The side covers of a sweeping robot stand off from its tube frame. Ten spacers per machine bridge the gap, and two of them also hold the hood's hinges. Distances are from the machine's middle plane.

- Frame tube: 25 mm square, faces at 315.5 and 340.5, cross-drilled through both walls to suit.
- Cover: inner face at 371.8, held by an M6 screw from outside.
- Hinge: its sleeve seats at 310.9 and is held by an M6 screw from inside.
- Somebody leaning on the cover can put 300 N across the outer end. A hinge puts about 850 N on the inner end.
- The cover comes off for repairs, so the threads must last.
- Yearly need: 1,500.

The two seats fix the length at 371.8 − 310.9 = 60.9 mm. Making all ten to the hinge's length means one part, one jig and no mix-ups.

It's S235 round bar, 14 mm, faced, chamfered by 1 mm and tapped M6 at both ends on a lathe. The post passes through both tube walls and is welded there, so a plain weldable steel matters more than strength. The threads are 15 mm deep, 2.5 diameters, to stand repeated removal.

At the tube's outer face 300 N acts on a lever of about 31 mm: 9.4 Nm. The bar is solid at that section, as the two tapped holes end short of it, so W = 269 mm³ and the stress is 35 MPa. The hinge's load acts only a few millimetres from the tube's inner face.

The model, in FreeCAD:

```python
"""Panel post. z runs outward from its inner end, which lies 310.9 from the machine's middle plane."""

import FreeCAD as App
import Part
from FreeCAD import Vector

PITCH = {3: 0.5, 4: 0.7, 5: 0.8, 6: 1, 8: 1.25, 12: 1, 19: 1, 22: 1.5}
HALF_WIDTH = 375
WALL = 3.2
PLATE = 5
HINGE_Y = 305
WAVE_GAP = 0.9
POST_D = 14
POST_Y = HINGE_Y + PLATE + WAVE_GAP
POST_L = HALF_WIDTH - WALL - POST_Y


def disc(d, start, end):
    return Part.makeCylinder(d / 2, end - start, Vector(0, 0, start))


def bar(d, length, edge=0.5):
    piece = disc(d, 0, length)
    rims = [e for e in piece.Edges if isinstance(e.Curve, Part.Circle)]
    return piece.makeChamfer(edge, rims)


def tapped(piece, d, *ends):
    """A turned piece with blind threads on its axis; ends are (z, way)."""
    for z, way in ends:
        piece = piece.cut(disc(d, *sorted((z, z + way * 2.5 * d))))
        piece = piece.cut(disc(d - PITCH[d], *sorted((z, z + way * 3 * d))))
    return piece


result = tapped(bar(POST_D, POST_L, 1), 6, (0, 1), (POST_L, -1))
Part.show(result)
```
